Screwed on to a valve's port, this piece drives a standard pair of ferrules on to 25.4 mm tube and then holds the tube against 138 bar, a pull of 7 kN. From its outer face, finger tight: the back ferrule has a 30.6 mm flange with a 15° driving cone that starts at 2.2 mm, the front ferrule is 30.6 mm across and starts at 6 mm, and the stainless port, 1-5/16-20 UN and 33.34 mm over its thread, ends at 12.2 mm. It must advance another 1.6 mm under a 38.1 mm spanner, stay clear of a shoulder at 33 mm, and come undone again later; two per valve make 16,000 a year, and the shop stocks no hexagon bar of this size.

Without hexagon bar, I start from a lightly formed 316 blank and turn it from both ends.

The tube passes a 25.7 mm bore. Behind it a 15° shoulder matches the back ferrule's cone, and a 30.9 mm pocket centres its flange within 0.15 mm a side, so the ferrule bites evenly.

The thread is 12.5 mm long and begins 8.1 mm from the outer face, after a 32 mm bore that clears the front ferrule. Finger tight, 8.4 mm of it is engaged. The port can come in 4.1 mm before the thread ends, against the 1.6 mm needed.

The nut is 20.6 mm long, which leaves 12.4 mm to the shoulder. Its hexagon has chamfered corners and stops 4 mm short of the outer face, at a round 37.8 mm collar. Stainless on stainless galls under load, so the thread is silver plated.

The model, in FreeCAD:

```python
"""Tube nut. Origin at its outer face; +Z points into the valve."""

from math import cos, radians, sin, tan

import FreeCAD as App
import Part
from FreeCAD import Vector

HEX = 38.1  # across flats
HEX_CHAMFER = 30
PORT_THREAD = 33.34
NUT_LENGTH, NUT_COLLAR_D, NUT_COLLAR, NUT_LIP = 20.6, 37.8, 4, 2.2
NUT_BORE_D, NUT_ROOM_D, NUT_THREAD_LENGTH = 25.7, 32, 12.5  # room and thread
NUT_SEAT_D, NUT_SEAT, DRIVE = 30.9, 6, 15  # a close pocket and a coned shoulder centre the back ferrule
BREAK = 0.3


def run(rise, angle):
    return rise * tan(radians(angle))


def drive_cone(d, start=0):
    """A point of the cone by which the nut pushes the back ferrule."""
    return d, start + run((d - NUT_BORE_D) / 2, DRIVE)


def hex_ends(af, start, end):
    """What the lathe leaves of a hexagon: its corners chamfered at both ends."""
    over = af * 1.16
    step = run((over - af + BREAK) / 2, HEX_CHAMFER)
    return [(af - BREAK, start), (over, start + step), (over, end - step), (af - BREAK, end)]


NUT_OUTSIDE = [(NUT_COLLAR_D - 2 * BREAK, 0), (NUT_COLLAR_D, BREAK), *hex_ends(HEX, NUT_COLLAR, NUT_LENGTH)]
NUT_SHOULDER = [(NUT_ROOM_D, NUT_SEAT + (NUT_ROOM_D - NUT_SEAT_D) / 2), (NUT_SEAT_D, NUT_SEAT), drive_cone(NUT_SEAT_D, NUT_LIP),
                (NUT_BORE_D, NUT_LIP), (NUT_BORE_D, BREAK), (NUT_BORE_D + 2 * BREAK, 0)]


def solid(outline):
    """The solid that an outline sweeps about the Z axis, filled to the axis."""
    points = [(0, outline[0][1]), *outline, (0, outline[-1][1])]
    vectors = [Vector(d / 2, 0, at) for d, at in points]
    profile = Part.Face(Part.makePolygon(vectors + vectors[:1]))
    return profile.revolve(Vector(0, 0, 0), Vector(0, 0, 1), 360)


thread_end = NUT_LENGTH - NUT_THREAD_LENGTH
corner = HEX / 2 / cos(radians(30))
corners = [Vector(corner * cos(radians(a)), corner * sin(radians(a)), 0) for a in range(0, 360, 60)]
hexagon = Part.Face(Part.makePolygon(corners + corners[:1])).extrude(Vector(0, 0, NUT_LENGTH))
bore = solid([(PORT_THREAD, NUT_LENGTH), (PORT_THREAD, thread_end), (NUT_ROOM_D, thread_end), *NUT_SHOULDER])

result = solid(NUT_OUTSIDE).common(hexagon).cut(bore)
Part.show(result)
```
